A pneumatic stopper cylinder needs its rear end closed. The same part seats the return spring and catches the piston at the end of its inward stroke. Distances run rearward from the barrel's end face.

- Barrel: 21 mm counterbore, 2.5 mm deep, with a 0.7 mm lead-in from 21.8 mm; behind it a cone, 1.5 mm long, narrows to the 20 mm bore. Sealed by an O-ring 19 x 1.
- Four M8 x 1 screws on a 22 mm square, 14 mm long with 9 mm in the barrel. Heads 12.4 x 7 mm, to lie below the outer face.
- Spring: 15.7 mm outside, seat at 9.5 mm.
- Rubber pad: 12.4 mm across, 4 mm thick, landing face at 6.5 mm, inside the spring. A 4 mm hole through it vents the space beneath. It must stay put when air is vented.
- The piston's 18.6 mm rear land, its edge chamfered 0.6 mm at 45°, comes to 2.6 mm in front of the datum, and up to 0.8 mm further.
- M5 port at 4.5 mm, its face 19.5 mm from the axis.
- Switch slots, 5.5 mm mouth, continue on three sides.
- 10 bar; landing force about 510 N.
- Depth available: 15 mm. Yearly need: 4,000.

An extruded 6063-T6 blank supplies the slots and the port face. Turning adds the spigot and the stepped pocket.

At 12.5 mm thick, the cap has 7.5 mm pockets for the 7 mm heads and 5 mm of metal under them. The spring's pocket is 16.4 mm across, so the coil can swell as it shortens. That leaves 0.86 mm to the screw pockets. The pocket's mouth widens to 19.2 mm to clear the piston's land.

The pad sits 1 mm below the spring's seat in a dovetail, 12 mm at the lip and 12.8 mm at the floor. The undercut holds the pad without glue.

The floor behind it is 2 mm thick. As a clamped disc under 510 N it sees 3 × 510 / (4π × 2²) = 30 MPa, with more at the corner.

The port narrows to a 1 mm hole, which throttles the air.

The part in CadQuery (millimetres):

```python
"""Rear cap. z = 0 is the outer face. The barrel's end face, the brief's datum, is at z = CAP_T, and rearward is -Z."""

from math import radians, tan
import cadquery as cq

STROKE = 15
BARREL_W = 36
CAP_W = 35.2
CAP_T = 12.5
ROD_D = 12
PITCH = 22  # square of the four M8 x 1 screws
LEAD = 0.3  # lead-in of bores, seats and spigots
LEAD_ANGLE = 25  # lead-in of what a seal passes
SLOT_MOUTH = 5.5
SLOT_W = 6.5
SLOT_LIP = 16.4  # axis to the underside of the lips
SLOT_FLOOR = 12.7  # axis to the floor
SLOT_R = 0.4
RIB_W, RIB_H, RIB_R = 11, 1.5, 1  # the barrel's raised port face; those of the caps are flush with it
POCKET_D = 13
POCKET_H = 7.5
EAR_W = 16  # what two pockets leave of a cap's face
CLEAR_D = 8.4  # close clearance hole for M8
M5_D = 5
M5_CORE = 4.2
REAR_PORT_Z = 8
PORT_THREAD, PORT_DEPTH, PORT_SINK = 7, 8.5, 5.6
AIR_D = 1  # throttles the air, as does a like hole at the cylinder's front port: the rod comes in with 0.04 J at 6 bar and 0.12 J at 10 bar
DRILL_POINT = 140
COUNTER_D = 21
SPIGOT_D, SPIGOT_L = COUNTER_D - 0.06, 2.6
GLAND_DEPTH = 0.8
GLAND_W = 1.3
GLAND_START = 0.5  # from the cap's face
WASHER_T = 1.6
BOLT_HEAD = 4
PILOT_L = 3.5
REAR_CUSHION_SEAT_D, REAR_CUSHION_SINK, REAR_CUSHION_T = 12, 1, 4  # at 10 bar it gives up to 0.6 of the 0.8 that the piston has left
DOVETAIL_ANGLE = 30  # the rear cushion's seat widens toward its floor, so that its lip keeps the pad in
SPRING_POCKET_D, SPRING_MOUTH_D = 16.4, 19.2  # the pocket in the rear cap; its mouth clears the piston's rear land
POCKET_AT = [(x * PITCH / 2, y * PITCH / 2) for x, y in ((1, 1), (-1, 1), (-1, -1), (1, -1))]
PORT_FACE = BARREL_W / 2 + RIB_H
GLAND_D = COUNTER_D - 2 * GLAND_DEPTH
LEAD_SLOPE = tan(radians(LEAD_ANGLE))
POINT_SLOPE = tan(radians(DRILL_POINT / 2))
PISTON_Z = CAP_T + SPIGOT_L + STROKE
BOLT_Z = PISTON_Z - PILOT_L - WASHER_T
REAR_CUSHION_Z = BOLT_Z - BOLT_HEAD - STROKE - REAR_CUSHION_T
SPRING_Z = REAR_CUSHION_Z + REAR_CUSHION_SINK
DOVETAIL_D = REAR_CUSHION_SEAT_D + 2 * (REAR_CUSHION_SINK - LEAD) * tan(radians(DOVETAIL_ANGLE))
BELOW = (0, 0, -1)


def turned(*corners):
    """A solid of revolution about Z, through corners (diameter, z)."""
    return cq.Workplane("XZ").polyline([(d / 2, z) for d, z in corners]).close().revolve(360, (0, 0), (0, 1))


def symmetric(height, *corners):
    """A prism that is symmetric about X, from its corners (x, y, radius) at +Y, the outermost first."""
    corners = [*corners, *[(x, -y, r) for x, y, r in reversed(corners)]]
    prism = cq.Workplane("XY").polyline([(x, y) for x, y, _ in corners]).close().extrude(height)
    for x, y, r in corners:
        if r:
            prism = prism.edges("|Z").edges(cq.selectors.NearestToPointSelector((x, y, height / 2))).fillet(r)
    return prism


def profile(width, height):
    """A length of the barrel's or the caps' extrusion."""
    face = width / 2
    rib = symmetric(height, (PORT_FACE, RIB_W / 2, RIB_R), (face, RIB_W / 2 + PORT_FACE - face, RIB_R), (face, RIB_W, 0), (face - RIB_H, RIB_W, 0))
    slot = symmetric(height, (face + RIB_H, SLOT_W, 0), (face, SLOT_W, 0), (face, SLOT_MOUTH / 2, SLOT_R), (SLOT_LIP, SLOT_MOUTH / 2, SLOT_R),
                     (SLOT_LIP, SLOT_W / 2, 0), (SLOT_FLOOR, SLOT_W / 2, SLOT_R))
    body = (
        cq.Workplane("XY")
        .box(width, width, height, centered=(True, True, False))
        .edges("|Z").fillet(face - PITCH / 2)
        .union(rib.rotate((0, 0, 0), (0, 0, 1), 90))
    )
    for angle in (180, 270, 360):
        body = body.cut(slot.rotate((0, 0, 0), (0, 0, 1), angle))
    return body


def pockets(height):
    """The four corner pockets: round about the screws, and open beyond the ears."""
    rounds = cq.Workplane("XY").pushPoints(POCKET_AT).circle(POCKET_D / 2).extrude(height)
    corners = cq.Workplane("XY").rarray(EAR_W + CAP_W, EAR_W + CAP_W, 2, 2).rect(CAP_W, CAP_W).extrude(height)
    return rounds.union(corners)


def spring_pocket():
    """The rear cap's bore from the spigot down: spring's pocket and cushion's dovetail seat."""
    top = CAP_T + SPIGOT_L
    return turned((0, top), (SPRING_MOUTH_D, top), (SPRING_POCKET_D, top - (SPRING_MOUTH_D - SPRING_POCKET_D) / 2), (SPRING_POCKET_D, SPRING_Z),
                  (REAR_CUSHION_SEAT_D + 2 * LEAD, SPRING_Z), (REAR_CUSHION_SEAT_D, SPRING_Z - LEAD), (DOVETAIL_D, REAR_CUSHION_Z),
                  (0, REAR_CUSHION_Z))


def spigot(z):
    """A cap's spigot with its O-ring gland, standing on z."""
    steps = [(0, 0), (SPIGOT_D, 0), (SPIGOT_D, GLAND_START), (GLAND_D, GLAND_START), (GLAND_D, GLAND_START + GLAND_W),
             (SPIGOT_D, GLAND_START + GLAND_W), (SPIGOT_D, SPIGOT_L - LEAD), (SPIGOT_D - 2 * LEAD * LEAD_SLOPE, SPIGOT_L), (0, SPIGOT_L)]
    return turned(*[(d, z + h) for d, h in steps])


def port(z):
    """An M5 port and its air hole."""
    sink, point = (PORT_SINK - M5_D) / 2, (M5_CORE - AIR_D) / 2 / POINT_SLOPE
    steps = [(0, 0), (PORT_SINK, 0), (M5_D, sink), (M5_D, PORT_THREAD), (M5_CORE, PORT_THREAD), (M5_CORE, PORT_DEPTH),
             (AIR_D, PORT_DEPTH + point), (AIR_D, PORT_FACE - ROD_D / 2), (0, PORT_FACE - ROD_D / 2)]
    return (
        cq.Workplane("XY", origin=(0, 0, z))
        .polyline([(d / 2, PORT_FACE - depth) for d, depth in steps])
        .close()
        .revolve(360, (0, 0), (0, 1))
    )


cap = (
    profile(CAP_W, CAP_T)
    .union(spigot(CAP_T))
    # Spring's pocket, with the cushion's seat in its floor
    .cut(spring_pocket())
    .cut(pockets(POCKET_H))
    .copyWorkplane(cq.Workplane(cq.Plane((0, 0, POCKET_H), (1, 0, 0), BELOW)))
    .pushPoints(POCKET_AT)
    .cskHole(CLEAR_D, CLEAR_D + 2 * LEAD, 90)
    .cut(port(REAR_PORT_Z))
)

result = cap
```
